- Carries the electric and air units of a robot's cabinet, which has a door at the front and one at the back.
- Twelve units, 20 kg in all, about half for each side. Each has two M5 screws, one above and one below, through ears 3 mm thick. The heaviest is 8 kg and 280 × 180 × 128 mm.
- Stands on a 20 mm steel deck, on three M8 screws in a line 38 mm in front of its mid-plane, at 0, 240 and 470 mm.
- An air tank lies behind it, up to 165 mm above the deck; its front is 7 mm behind the mid-plane.
- Length free for it: 633 mm, from the sole of the robot's pedestal to the fan inside the cabinet's end wall. The roof is 920 mm above the deck and slopes down to 635 at one end.
- Power and signal cables cross from side to side.
- It must be earthed.
- 200 a year.

With units on both faces, nobody can hold a nut behind a screw. The plate therefore has to take the threads itself: 5 mm of S235 gives an M5 one diameter, enough for the heaviest unit's 8 kg on two screws.

It is cut by laser and bent once. The upright is 545 × 650 mm, and a foot turns forward, away from the tank, under the three M8 screws. About 10 kg hangs on each face, so the weight nearly balances over the bend.

One hole of Ø44, with room for a grommet, takes the cables through near the middle, so no run between units has to go round the edge. There are 25 M5 threads: two for each unit and one for the earth wire. They are drilled and tapped in a jig. The plate is zinc plated and not painted, so that units and earth lug touch conducting metal.

The model, in CadQuery:

```python
"""Electrics plate. y = 0 is its mid-plane, with the front toward -y; z is measured from the floor, 140 below the deck's top, and the first M8 screw stands at x = 230."""

import cadquery as cq

CLEAR = {3: 3.4, 4: 4.5, 5: 5.5, 6: 6.6, 8: 9, 10: 11, 12: 13.5, 14: 15.5, 20: 22}
BASE = dict(top=140)
HARNESS_HOLE = 44
PANEL = dict(x=(190, 735), height=650, t=5, bend=6, flange=60, bolts=[(x, -38) for x in (230, 470, 700)], pass_at=(470, 500), earth=(220, 300))  # the electrics' plate
# size, side, x, z: screwed to the plate by two ears; side -1 faces the front door
UNITS = {
    "Controller": ((300, 170, 90), -1, 370, 650), "Control supply": ((130, 125, 110), -1, 640, 650), "Breaker": ((54, 85, 70), -1, 700, 400),
    "Contactor": ((55, 110, 100), -1, 560, 400), "Safety relay": ((45, 100, 115), -1, 400, 400), "Terminal block": ((120, 50, 45), -1, 280, 400),
    "Bus terminals": ((200, 70, 60), -1, 400, 250),
    "Drive supply": ((280, 180, 128), 1, 490, 650), "Braking resistor": ((60, 200, 30), 1, 300, 650),
    "Air valve": ((60, 80, 60), 1, 230, 470), "Air service unit": ((110, 110, 60), 1, 590, 420)}
SECOND_CONTACTOR = 60
EAR = 9


def ears(size):
    return [(0, k * (size[1] / 2 + EAR)) for k in (-1, 1)]


def unit_places():
    """Each unit on the electrics' plate, with the second contactor."""
    size, side, x, z = UNITS["Contactor"]
    return [*UNITS.values(), (size, side, x + SECOND_CONTACTOR, z)]


def make_panel():
    p = PANEL
    front, back = -p["t"] / 2, p["t"] / 2
    bottom, flange_top = BASE["top"], BASE["top"] + p["t"]
    top = bottom + p["height"]
    bend_y, bend_z = front - p["bend"], flange_top + p["bend"]
    face = cq.Workplane("XZ", origin=(0, front, 0))
    flange = cq.Workplane("XY", origin=(0, 0, flange_top))
    screws = [(x + u, z + v) for size, _, x, z in unit_places() for u, v in ears(size)] + [p["earth"]]
    return (
        cq.Workplane("YZ", origin=(p["x"][0], 0, 0))
        .moveTo(-p["flange"], bottom)
        .lineTo(bend_y, bottom)
        .tangentArcPoint((back, bend_z), relative=False)
        .lineTo(back, top)
        .lineTo(front, top)
        .lineTo(front, bend_z)
        .tangentArcPoint((bend_y, flange_top), relative=False)
        .lineTo(-p["flange"], flange_top)
        .close()
        .extrude(p["x"][1] - p["x"][0])
        .copyWorkplane(face)
        .pushPoints(screws)
        .hole(5)
        .copyWorkplane(face)
        .pushPoints([p["pass_at"]])
        .hole(HARNESS_HOLE)
        .copyWorkplane(flange)
        .pushPoints(p["bolts"])
        .hole(CLEAR[8])
    )


result = make_panel()
```
